- Breaks the arc when a worn varistor is disconnected in a surge arrester, and moves the status indicator.
- Datum: X from the phase's centre, Y forwards from 10 mm behind the busbar's front, Z from the case's side face.
- Slides towards -X on a deck at Z 18.5, between guides at Y 50.8 and 69.1. The opening to cover is 9 x 9 at X 0, Y 58.5.
- Ribs on the cover, between Y 51 and 67.2, end at Z 17 and hold the blade down on the deck.
- Until the trip, an 8 mm wide metal leaf at X ±4 blocks the way; it then springs about 3 mm clear.
- Spring 4.5 mm outside, 3.6 inside, at Y 71.5, Z 15, from a wall at X 18.35. It is 19.35 mm long when waiting, 40 mm free, and pushes with 6 N, then 3 N.
- A stop at X -13.5 ends the 10.5 mm travel. Channel for the spring: Y 67.7 to 74.2.
- Indicator bar at Z 9.8 to 11.8, with a slot 3.4 mm high at Y 71.95; it resists with 1 N.
- Must work after years of waiting at 40 °C.
- 90,000 a year.

After years of waiting the blade must still slide, so I use PBT-GF30 V0, which hardly swells with moisture and insulates the arc.

The blade is 1.2 mm thick and about 13 mm long. It waits with its front edge against the leaf at X 4. After 10.5 mm it spans X -6.5 to 6.85, so it covers the opening with at least 2 mm to spare on each side. The leading edge is bevelled on the leaf's side to run in under it.

An upright wall joins the blade to an arm in the spring's channel. The arm takes the spring's push and meets the stop, and its narrower end reaches into the indicator bar's slot.

A spring pressed from 40 to 19 mm would buckle if left free. A 2.2 mm square rod, moulded on, runs inside it and keeps it straight.

Moulding gives all of this in one piece. The gate sits on the blade's trailing edge, where nothing slides.

CAD program (build123d, mm):

```python
"""Shutter. The blade that runs in between leaf and electrode; a rod carries its spring."""

from build123d import *

WALL = 1.8
RIB = 1.5
DRAFT = 0.6
PLAY = 0.2
PITCH = 40
SHOULDER = 78
BODY_W = 29.5
FLOOR = BODY_W - WALL
CEILING = SHOULDER - WALL
LINK_T = 1.2
VARISTOR_T = 5
ELECTRODE_T = 0.8
LEAF_W = 8
SOLDER, STACK_PLAY = 0.1, 0.5  # a varistor hangs on its carrier's deck, and its tolerance ends in the room behind it
NEUTRAL_Z = FLOOR - STACK_PLAY - LINK_T  # the stack, from the floor toward the cover
VARISTOR_Z = NEUTRAL_Z - SOLDER - VARISTOR_T
PLATE_Z = VARISTOR_Z - SOLDER - ELECTRODE_T
DECK_Z = PLATE_Z - RIB
CARRIER_W = PITCH - 0.3
TRIP_PLAY = 1
BLADE_T = 1.2
BLADE_Y = 51
BLADE_PLAY = 0.1
TROUGH, TROUGH_Z, ARM, ARM_H = (67.7, 74), 12, (-3, -1), 3
TRIP_SPRING_Y = 71.5
TRIP_SPRING_Z = 15
INDICATOR_Y, INDICATOR_Z, ROD = (68, CEILING - 0.3), (9.8, 11.8), 2.2
CELL_X = CARRIER_W / 2 - RIB
BLADE_Z = DECK_Z - BLADE_PLAY - BLADE_T
RETURN_Y = sum(INDICATOR_Y) / 2


def spans(*rectangles, mode=Mode.ADD):
    """Rectangles (x0, x1, y0, y1) in the open sketch."""
    for x0, x1, y0, y1 in rectangles:
        with Locations(((x0 + x1) / 2, (y0 + y1) / 2)):
            Rectangle(abs(x1 - x0), abs(y1 - y0), mode=mode)


def patch(*rectangles):
    """A sketch of rectangles."""
    with BuildSketch() as sketch:
        spans(*rectangles)
    return sketch.sketch


def figure(*corners):
    """A sketch through corners (x, y), or (x, y, radius), anticlockwise."""
    with BuildSketch() as sketch:
        Polygon(*(corner[:2] for corner in corners), align=None)
        for x, y, radius in (corner for corner in corners if len(corner) == 3):
            fillet(sketch.vertices().sort_by_distance((x, y, 0))[0], radius)
    return sketch.sketch


def flat(sketch, z0, z1, mode=Mode.ADD, on=Plane.XY):
    """Extrudes a sketch from z0 to z1 over a plane."""
    extrude(on.offset(z0) * sketch, z1 - z0, dir=on.z_dir, mode=mode)


def drafted(sketch, z0, z1, mode=Mode.ADD, on=Plane.XY, angle=DRAFT, edge=0):
    """The same, narrowing toward z1 by the mould's draft; edge rounds that end."""
    solids = []
    for face in (Pos(Z=z0) * sketch).faces():
        solid = Solid.extrude(face, (0, 0, z1 - z0))
        solid = solid.draft(solid.faces().filter_by(Plane.XY, reverse=True), Plane((0, 0, z0), z_dir=(0, 0, z1 - z0)), angle)
        solids.append(on * (solid.fillet(edge, solid.edges().group_by(Axis.Z)[-1]) if edge else solid))
    add(solids, mode=mode)


front, back, top, rod = LEAF_W / 2, CELL_X - TRIP_PLAY, TROUGH[0] + BLADE_T, TRIP_SPRING_Z + ROD / 2
wall = (ARM[0], back, TROUGH[0], top)
with BuildPart() as shutter:
    flat(patch((front, back, BLADE_Y, top), wall), BLADE_Z, BLADE_Z + BLADE_T)
    flat(figure((BLADE_Z, front), (BLADE_Z + BLADE_T / 3, front), (BLADE_Z, front + BLADE_T / 2)), BLADE_Y, TROUGH[0], Mode.SUBTRACT, Plane.ZX)
    flat(patch(wall), BLADE_Z, rod)
    drafted(patch(wall, (*ARM, *TROUGH)), rod, TROUGH_Z)
    drafted(patch((*ARM, RETURN_Y - ARM_H / 2, RETURN_Y + ARM_H / 2)), rod, INDICATOR_Z[0] + PLAY)
    flat(patch((ARM[0] + 1, back, TRIP_SPRING_Y - ROD / 2, TRIP_SPRING_Y + ROD / 2)), rod, rod - ROD)

result = shutter.part
```
